Needed: the rear end housing of a servo motor, 6,000 a year. It encloses a holding brake, supports the rear bearing and carries the encoder. Datum: the joint with the frame, rearward positive.

- Frame: 120 mm recess, 6.5 deep, 117 × 2 O-ring. Four M6 × 140 bolts with 1.6 mm washers pass at (56.5, 33), seen from the rear, and its quarter turns; the far thread starts 98 mm ahead of the datum.
- Brake: 105.8 mm across, its back at 35, held by four M4 screws on a 36 mm radius. It reacts 15.7 N m.
- Bearing 6204 (47 × 14) from 35.5, free to slide; 2.3 mm behind it for a wave washer, then an 18 × 24 × 3 lip seal. Load 224 N.
- Encoder base: seat at 42, pilot 55 mm, projecting to 56; four M4 screws on a 34 mm radius; 85 × 2 face O-ring.
- The brake's lead plug must be reachable from above.
- Stay within 130 mm square, except upward, and leave the corners open for the motor's mounting bolts, on a 145 mm circle. Water jets, 40 °C air.

Brake, bearing and encoder must share one axis, so their seats belong in one piece. I die-cast it in A380 and turn the seats.

The brake room tapers with its draft from 111 mm. Only the last 4 mm are turned to 106 as a register, so little cast skin is lost. Behind it a 7 mm wall takes the brake's screws from the rear, countersunk to leave the encoder's seat flat. The bearing bore is 47.02 mm, which lets the ring slide. The hub outside it is the encoder's pilot.

The bolt bosses end at 31 mm. With the washer, a 140 mm bolt then reaches 9.4 mm into the far thread. Their cored holes narrow from 8.7 to 7 mm under the head.

A slide forms the plug's pocket and its slot to the brake. The top is milled flat for a gasketed plate on four M3 screws. Fins 3.3 mm thick stand on the drum, out to about 128 mm across, and shed heat.

The model, in build123d:

```python
"""Rear bracket."""

import functools
from math import cos, radians, sin, sqrt, tan
from build123d import *

STOCK, PARTING_STOCK = 0.5, 0.8  # left on machined faces; the gate lies in the stock of the parting face
DRAFT, CORE_DRAFT, SHORT_DRAFT = 1, 1.5, 4
CHAMFER, BLEND = 0.5, 0.8
M3, M4, M6 = 3, 4, 6
CLEAR = {M3: 3.4, M4: 4.5}
PITCH = {M3: 0.5, M4: 0.7, M6: 1}
SINK_D = 9  # countersink for ISO 10642 M4
SQUARE, FLAT = 130, 80
HALF = AXIS_H = SQUARE / 2
TIE_BOLT = (56.5, 33)
SPIGOT_D, SPIGOT_L, SPIGOT_BORE, SPIGOT_PLAY = 120, 6, 111, 0.07
SEAL_ROOT_D = 117
SEAL_GROOVE_W = 2.7
SEAL_LAND = 1.5
FLANGE_T = 12
FRAME_AT = FLANGE_T
FRAME_L = 98
BRACKET_AT, BRACKET_L, BRACKET_PLATE_T = FRAME_AT + FRAME_L, 42, 5
DRUM_D, DRUM_EDGE_R, PLATE_CORNER_R, PLATE_EDGE_R = 117, 4, 2, 1.2
FINS, FIN_FIRST, FIN_PITCH, FIN_T, FIN_TIP_D, FIN_END_R, FIN_EDGE_R = 10, 26, 7.2, 3.3, 128, 8, 0.8
BOSS_L, BOSS_ROOT, BOSS_CHIN = 31, 40, 27.5
TOWER_W, TOWER_TOP = 42, 65.7
POCKET, POCKET_FLOOR, POCKET_GUTTER, SCREW_BOSS_D, LEAD_SLOT, LEAD_SLOT_Z = (36, 35), 58, 55, 6, (16, 13), 14.5
LEAD_CHANNEL = (10, 56.5)  # width and height over the axis: the brake's leads run forward here
BOSS_HOLE_D = 8.7  # cored, and 7 across under the bolt's head
BRAKE_SEAT, REGISTER_L, WALL_RELIEF = 35, 4, (80, 99, 2)
HUB_D, HUB_END, HUB_LIP_T, HUB_LIP_D = 55, 56, 4.2, 20
REAR_BEARING, SHAFT_SEAL = (20, 47, 14), (18, 24, 3)  # a sealed 6204, and a lip seal that keeps its grease and the brake's dust from the encoder
ACCESS_AT = 132
ACCESS_HOLES = (31.5, 32)
ACCESS_TAP = 6.5
BASE_SCREW_R = 34
FACE_SEAL_D, FACE_SEAL_DEPTH = 85, 1.5  # round all the screw holes that lead inside
SLIP_FIT = 0.02
BRAKE_D = 106
COIL_GROOVE = (58, 86, 21)


def polar(r, angle):
    return r * cos(radians(angle)), r * sin(radians(angle))


def turned(point, angle):
    c, s = polar(1, angle)
    return point[0] * c - point[1] * s, point[0] * s + point[1] * c


def pinwheel(point):
    return [turned(point, angle) for angle in range(0, 360, 90)]


def corners(length, width):
    return [(x * length / 2, y * width / 2) for x, y in ((1, 1), (-1, 1), (-1, -1), (1, -1))]


def both_sides(half):
    return half + [(u, -v, *radius) for u, v, *radius in reversed(half)]


def lean(depth, draft=DRAFT):
    return depth * tan(radians(draft))


def level(z):
    return Plane.XY.offset(z)


def upright(y, z=0):
    """A plane that looks up, at height y over the axis."""
    return Plane((0, y, z), x_dir=(1, 0, 0), z_dir=(0, 1, 0))


def figure(points, plane=Plane.XY):
    """A polygon through (u, v) or (u, v, corner radius)."""
    bends = []
    for before, corner, after in zip([points[-1], *points], points, [*points[1:], points[0]]):
        at = Vector(corner[:2])
        back, on = (Vector(before[:2]) - at).normalized(), (Vector(after[:2]) - at).normalized()
        half, radius = radians(back.get_angle(on)) / 2, sum(corner[2:])
        bends.append([at + back * (radius / tan(half)), at + (back + on).normalized() * (radius / sin(half) - radius), at + on * (radius / tan(half))] if radius else [at])
    edges = [Edge.make_three_point_arc(*bend) for bend in bends if len(bend) == 3]
    edges += [Edge.make_line(one[-1], other[0]) for one, other in zip(bends, [*bends[1:], bends[0]]) if (one[-1] - other[0]).length > 1e-6]
    face = Face(Wire.combine(edges)[0])
    return plane * (face if face.normal_at().Z > 0 else -face)


def section(points):
    """Half a round piece's section, through (diameter, z) or (diameter, z, corner radius)."""
    return figure([(p[0] / 2, *p[1:]) for p in points], Plane.XZ)


def band(inner, outer, start, end):
    return section([(inner, start), (outer, start), (outer, end), (inner, end)])


def rounded(length, width, radius, plane=Plane.XY, centre=(0, 0)):
    return figure([(centre[0] + u, centre[1] + v, radius) for u, v in corners(length, width)], plane)


def bores(places, diameter, plane=Plane.XY):
    with BuildSketch(plane) as sketch:
        with Locations(*places):
            Circle(diameter / 2)
    return sketch.sketch


def fin(drum, tip, offset, thickness, start, end, end_r):
    """A fin along x, with rounded edges that run on round its far end, and a blend into the drum that fades out before it."""
    def rise(v):
        return sqrt((drum / 2 - 0.1) ** 2 - v ** 2)

    def foot(way):
        flank, toe = offset + way * thickness / 2, offset + way * (thickness / 2 + 2 * BLEND)
        return [(root, toe), (rise(toe), toe), (rise(flank), flank, BLEND), (tip, flank)][::-way]

    root = min(rise(abs(offset) + thickness) - 4, tip - end_r - 3)
    with BuildPart() as blend:
        extrude(figure(foot(-1) + foot(1), level(start)), amount=end - start, taper=DRAFT)
        revolve(section([(0, 0), (drum + 4, 0), (drum + 4, end - 9), (drum - 4, end - 2), (0, end - 2)]), mode=Mode.INTERSECT)
    with BuildPart() as piece:
        extrude(figure([(u, offset + v) for u, v in both_sides([(tip, thickness / 2), (root, thickness / 2)])], level(start)), amount=end - start, taper=DRAFT)
        fillet(piece.edges().group_by(Axis.Z)[-1].sort_by(Axis.X)[-1], end_r)
        fillet([e for e in piece.edges() if abs(e.center().Y - offset) > 0.5 and e.center().X > root + 1.5 and e.center().Z > start + 1], FIN_EDGE_R)
        add(blend.part)
    return piece.part


def sectors(inner, outer, rib, start, end):
    """Eight pockets between ribs."""
    with BuildPart() as pocket:
        with BuildSketch(level(start)) as sketch:
            Circle(outer / 2)
            Circle(inner / 2, mode=Mode.SUBTRACT)
            apex = rib / 2 / sin(radians(22.5))
            add(figure([turned((apex + x, y), 22.5) for x, y in ((0, 0), polar(outer, -22.5), polar(outer, 22.5))]), mode=Mode.INTERSECT)
            fillet(sketch.vertices(), 2)
        extrude(amount=end - start, taper=6)
        fillet(pocket.edges().group_by(Axis.Z)[-1], BLEND)
    with BuildPart() as pockets:
        with PolarLocations(0, 8):
            add(pocket.part)
    return pockets.part


def softened(outline, height, draft, radius):
    """A drafted prism whose far edge is rounded."""
    with BuildPart() as prism:
        extrude(outline, amount=height, taper=draft)
        fillet(prism.faces().sort_by(Axis.Z)[-1].edges(), radius)
    return prism.part


def notched_square(plane, corner=1):
    """The square whose corners are notched for the mounting bolts."""
    with BuildSketch(plane) as sketch:
        Circle(HALF)
        Rectangle(SQUARE, FLAT)
        Rectangle(FLAT, SQUARE)
        fillet(sketch.vertices(), corner)
    return sketch.sketch


def spigot_cut(face, way):
    """What is turned off a joint face and its spigot, with the O-ring's groove and a lead-in."""
    d, steps = SPIGOT_D - SPIGOT_PLAY, (0, SEAL_LAND, SEAL_LAND + SEAL_GROOVE_W, SPIGOT_L - CHAMFER, SPIGOT_L, SPIGOT_L + 2)
    root, land, groove, lead, end, past = (face + way * s for s in steps)
    return section([(2 * SQUARE, root), (d, root), (d, land), (SEAL_ROOT_D, land), (SEAL_ROOT_D, groove), (d, groove), (d, lead),
                    (d - 2 * CHAMFER, end), (SPIGOT_BORE - 4, end), (SPIGOT_BORE - 4, past), (2 * SQUARE, past)])


def tap_drill_depth(size, depth):
    """To the drill's point, under a blind thread."""
    return depth + 2 * PITCH[size] + 0.3 * (size - PITCH[size])


def blind_tap(size, depth):
    """A blind tapped hole down from the origin, with its deeper tap drill."""
    core = size - PITCH[size]
    with BuildPart() as hole:
        revolve(section([(0, 0), (size, 0), (size, -depth), (core, -depth), (core, -depth - 2 * PITCH[size]), (0, -tap_drill_depth(size, depth))]))
    return hole.part


TIE_BOLTS = pinwheel(TIE_BOLT)
BASE_SCREWS = pinwheel(polar(BASE_SCREW_R, 45))
BRAKE_MOUNTS = pinwheel((sum(COIL_GROOVE[:2]) / 4, 0))
ACCESS_SCREWS = corners(*ACCESS_HOLES)


@functools.cache
def bracket_room():
    """The brake's room and the bearing's bore as cast."""
    seat, bore, lip = BRAKE_SEAT - STOCK, REAR_BEARING[1] - 2 * STOCK, HUB_END - HUB_LIP_T - STOCK
    relief_in, relief_out, relief = WALL_RELIEF
    with BuildPart() as room:
        revolve(Rot(0, 0, 90) * section([(0, -SPIGOT_L - STOCK), (SPIGOT_BORE, -SPIGOT_L - STOCK), (SPIGOT_BORE - 2 * lean(BRAKE_SEAT + 2, CORE_DRAFT), BRAKE_SEAT - REGISTER_L, BLEND),
                         (BRAKE_D - 2 * STOCK, BRAKE_SEAT - REGISTER_L), (BRAKE_D - 3 * STOCK, seat, 0.8), (bore + 0.3, seat), (bore - 0.8, lip, 0.8),
                         (SHAFT_SEAL[1] - 2 * STOCK, lip), (SHAFT_SEAL[1] - 3 * STOCK, lip + SHAFT_SEAL[2]), (HUB_LIP_D - 2 * STOCK, lip + SHAFT_SEAL[2]),
                         (HUB_LIP_D - 3 * STOCK, HUB_END + STOCK), (0, HUB_END + STOCK)]))
        add(sectors(relief_in, relief_out, 6, seat, BRAKE_SEAT + relief))
        width, top = LEAD_CHANNEL
        extrude(rounded(width, 8, 2, level(-SPIGOT_L - STOCK), (0, top - 4)), amount=SPIGOT_L + LEAD_SLOT_Z, taper=DRAFT)
    return room.part


@functools.cache
def bracket_pocket():
    """The pocket under the access plate and its slot to the brake, formed by a slide."""
    top = TOWER_TOP + 2
    with BuildPart() as pocket:
        with BuildSketch(-upright(top, ACCESS_AT - BRACKET_AT)) as mouth:
            Rectangle(*POCKET)
            with Locations(*[(y, x) for x, y in ACCESS_SCREWS]):
                Circle(SCREW_BOSS_D / 2, mode=Mode.SUBTRACT)
            fillet(mouth.vertices(), 1.2)
        extrude(amount=top - POCKET_GUTTER, taper=3)
        # The floor falls away at both sides, as the drum does
        extrude(figure([(-POCKET[0] / 2, POCKET_GUTTER), (POCKET[0] / 2, POCKET_GUTTER), (6, POCKET_FLOOR), (-6, POCKET_FLOOR)]), amount=BRACKET_L, mode=Mode.SUBTRACT)
        extrude(rounded(*LEAD_SLOT, 3, -upright(POCKET_FLOOR, LEAD_SLOT_Z)), amount=6, taper=SHORT_DRAFT)
    return pocket.part


@functools.cache
def bracket_pins():
    with BuildPart() as pins:
        extrude(bores(TIE_BOLTS, BOSS_HOLE_D, level(-PARTING_STOCK)), amount=BOSS_L + PARTING_STOCK, taper=CORE_DRAFT)
    return pins.part


@functools.cache
def bracket_casting():
    parting, rear, root = -PARTING_STOCK, BRACKET_L + STOCK, level(BRACKET_PLATE_T - 1)
    fins = {offset: fin(DRUM_D, sqrt((FIN_TIP_D / 2) ** 2 - offset ** 2), offset, FIN_T, BRACKET_PLATE_T - 1, BRACKET_L - STOCK, FIN_END_R)
            for offset in (FIN_FIRST - k * FIN_PITCH for k in range(FINS))}
    with BuildPart() as boss:
        flank, cheek = HALF - lean(BRACKET_PLATE_T + 2, 2), FLAT / 2 - lean(BRACKET_PLATE_T + 2, 2)
        extrude(figure([(BOSS_ROOT, FIN_FIRST - 4, 2), (flank, BOSS_CHIN, 2), (flank, cheek, 2), (BOSS_ROOT, cheek, 2)], root), amount=BOSS_L - BRACKET_PLATE_T + 1, taper=DRAFT)
        fillet(boss.faces().sort_by(Axis.Z)[-1].edges(), 1.2)
    with BuildPart() as casting:
        add(softened(notched_square(level(parting), PLATE_CORNER_R), BRACKET_PLATE_T - parting, 2, PLATE_EDGE_R))
        revolve(section([(0, -SPIGOT_L - STOCK), (SPIGOT_D + 2 * STOCK, -SPIGOT_L - STOCK), (SPIGOT_D + 3 * STOCK, parting),
                         (SPIGOT_D + 3 * STOCK, BRACKET_PLATE_T), (DRUM_D, BRACKET_PLATE_T, 2), (DRUM_D - 2 * lean(BRACKET_L - BRACKET_PLATE_T), rear, DRUM_EDGE_R), (HUB_D + 3 * STOCK, rear), (HUB_D + 1.6 * STOCK, HUB_END + STOCK), (0, HUB_END + STOCK)]))
        add([Rot(0, 0, angle) * one for angle in range(0, 360, 90) for offset, one in fins.items() if angle != 90 or abs(offset) > TOWER_W / 2])
        with PolarLocations(0, 4):
            add(boss.part)
        tower_top = TOWER_TOP + 0.3 + lean(rear - parting)
        extrude(figure([(-TOWER_W / 2 - 0.6, 45), (TOWER_W / 2 + 0.6, 45), (TOWER_W / 2 + 0.6, tower_top, 1.2), (-TOWER_W / 2 - 0.6, tower_top, 1.2)], level(parting)),
                amount=rear - parting, taper=DRAFT)
        add(bracket_room(), mode=Mode.SUBTRACT)
        add(bracket_pocket(), mode=Mode.SUBTRACT)
        add(bracket_pins(), mode=Mode.SUBTRACT)
    return casting.part


def bracket_bore():
    """(diameter, z) of the brake's register, the sliding bearing's seat and the seal's seat."""
    seat, lip, register = REAR_BEARING[1] + SLIP_FIT, HUB_END - HUB_LIP_T, BRAKE_SEAT - REGISTER_L
    _, seal, width = SHAFT_SEAL
    return [(BRAKE_D + 2 * CHAMFER, register), (BRAKE_D, register + CHAMFER), (BRAKE_D, BRAKE_SEAT), (seat + 2 * CHAMFER, BRAKE_SEAT), (seat, BRAKE_SEAT + CHAMFER), (seat, lip),
            (seal + 2 * CHAMFER, lip), (seal, lip + CHAMFER), (seal, lip + width), (HUB_LIP_D, lip + width), (HUB_LIP_D, HUB_END)]


with BuildPart() as bracket:
    add(bracket_casting())
    revolve(spigot_cut(0, -1), mode=Mode.SUBTRACT)
    revolve(section([(0, BRAKE_SEAT - REGISTER_L), *bracket_bore(), (HUB_D - 2 * CHAMFER, HUB_END), (HUB_D - SPIGOT_PLAY, HUB_END - CHAMFER),
                     (HUB_D - SPIGOT_PLAY, BRACKET_L), (2 * SQUARE, BRACKET_L), (2 * SQUARE, HUB_END + 2), (0, HUB_END + 2)]), mode=Mode.SUBTRACT)
    extrude(rounded(SQUARE, SQUARE, 1, upright(TOWER_TOP)), amount=5, mode=Mode.SUBTRACT)
    with Locations(level(BRACKET_L)):
        with Locations(*BRAKE_MOUNTS):
            CounterSinkHole(CLEAR[M4] / 2, SINK_D / 2, BRACKET_L - BRAKE_SEAT, counter_sink_angle=90)
    extrude(bores(BASE_SCREWS, M4, level(BRACKET_L)), amount=BRAKE_SEAT - BRACKET_L, mode=Mode.SUBTRACT)
    revolve(band(FACE_SEAL_D, FACE_SEAL_D + 2 * SEAL_GROOVE_W, BRACKET_L - FACE_SEAL_DEPTH, BRACKET_L), mode=Mode.SUBTRACT)
    with Locations(upright(TOWER_TOP, ACCESS_AT - BRACKET_AT)):
        with Locations(*[(y, x) for x, y in ACCESS_SCREWS]):
            add(blind_tap(M3, ACCESS_TAP), mode=Mode.SUBTRACT)

result = bracket.part
```
